- Job: the foot of a robot arm's pedestal, standing on a steel floor plate.
- Datum: the arm's upright axis; x and y along the sides.
- Floor plate: M10 threads at (±150, ±150), (±150, 0) and (0, ±150). Two 8 mm dowels stand 10 mm out of it at (−75, 150) and (75, −150).
- Above: four steel angle legs, 65 x 65 x 6, with outer corners at (±130, ±130).
- A drive unit up to 110 mm across must pass upward through the middle.
- Two cable clips take M6 screws at (±46, 152). A connector panel's foot takes M5 screws at (−154, ±40).
- Load: 50 kg of pedestal and arm, and 190 N m of tilting torque.
- Indoors, dry. One a year.

The legs are steel angle, so a weldable S235 plate is the simplest foot. It is laser cut from 10 mm sheet, 330 mm square. That leaves 15 mm from the outer screw centres to the edge.

The tilting load is small. Shared by the three screws of one side, 300 mm from the opposite row, it is 190/0.3/3 = 211 N each.

A 150 mm hole passes the 110 mm drive with 20 mm to spare all round. Eight 11 mm holes clear the M10 screws. One dowel hole is reamed to 8.02 mm and locates the pedestal. The other is 8.3 mm and only stops it turning, so the two need no exact spacing. The reamed hole's 0.5 mm lead-in is on the lower face, for the dowel enters from below; on the upper face it would do nothing.

Dowel holes and threads are finished after welding, when the plate has stopped moving. The M5 and M6 threads use the full 10 mm. Both faces have 0.5 mm chamfers for hands and paint.

CAD program (build123d, mm):

```python
"""Pedestal base."""

import math
from build123d import *

SLIP = 0.02
LEAD = 0.5
DOWEL_PLAY = 0.3
CLEAR = {2.5: 2.9, 3: 3.4, 4: 4.5, 5: 5.5, 6: 6.6, 8: 9, 10: 11, 16: 18}
SEATS = {2.5: 5, 3: 6, 4: 8, 5: 9.5, 6: 11, 8: 14}


def circle(d, count, start=0):
    """Points evenly spaced on a pitch circle."""
    return [polar(d / 2, start + 360 * k / count) for k in range(count)]


def polar(r, angle):
    return r * math.cos(math.radians(angle)), r * math.sin(math.radians(angle))


def corners(x, y):
    return [(x, y), (-x, y), (-x, -y), (x, -y)]


CUT_EDGE = 0.5
BASE_W, BASE_T, BASE_HOLE, BASE_PITCH, EDGE_R = 330, 10, 150, 150, 4
BASE_SCREWS = corners(BASE_PITCH, BASE_PITCH) + circle(2 * BASE_PITCH, 4)
BASE_DOWELS = [(-75, BASE_PITCH), (75, -BASE_PITCH)]
BASE_CLIPS = [(46, 152), (-46, 152)]
PANEL_X = -128
PANEL_T = 2
PANEL_SCREWS = [(28, -40), (28, 40)]
FROM_TOP = (Align.CENTER, Align.CENTER, Align.MAX)


def above(points, z):
    """Places on a face that looks up."""
    return [Pos(x, y, z) for x, y in points]


def below(points, z):
    """Places on a face that looks down."""
    return [Pos(x, y, z) * Rot(180, 0, 0) for x, y in points]


def holes(places, d, depth):
    with Locations(*places):
        Cylinder(d / 2, depth, align=FROM_TOP, mode=Mode.SUBTRACT)


def screw_holes(places, m, depth, sink=0):
    """Clearance holes, counterbored by sink."""
    holes(places, CLEAR[m], depth)
    if sink:
        holes(places, SEATS[m], sink)


def pilot_drill(d):
    """The drill that goes ahead of a reamer."""
    return round(d, 1) - (0.2 if d < 13 else 0.5)


def reamed(places, d, depth, blind=False):
    """Reamed or bored holes with a lead-in; a blind one is drilled 1 deeper."""
    holes(places, d, depth)
    with Locations(*places):
        Cone(d / 2 - LEAD, d / 2 + LEAD, 2 * LEAD, align=FROM_TOP, mode=Mode.SUBTRACT)
    if blind:
        holes(places, pilot_drill(d), depth + 1)


with BuildPart() as part:
    with BuildSketch():
        RectangleRounded(BASE_W, BASE_W, EDGE_R)
        Circle(BASE_HOLE / 2, mode=Mode.SUBTRACT)  # the turret's drive goes in here
    extrude(amount=BASE_T)
    chamfer(part.edges().filter_by(Plane.XY), CUT_EDGE)
    screw_holes(above(BASE_SCREWS, BASE_T), 10, BASE_T)
    reamed(below(BASE_DOWELS[:1], 0), 8 + SLIP, BASE_T)  # the floor plate's dowel enters from below
    holes(above(BASE_DOWELS[1:], BASE_T), 8 + DOWEL_PLAY, BASE_T)
    holes(above(BASE_CLIPS, BASE_T), 6, BASE_T)  # M6
    holes(above([(PANEL_X + PANEL_T - x, y) for x, y in PANEL_SCREWS], BASE_T), 5, BASE_T)  # M5

result = part.part
```
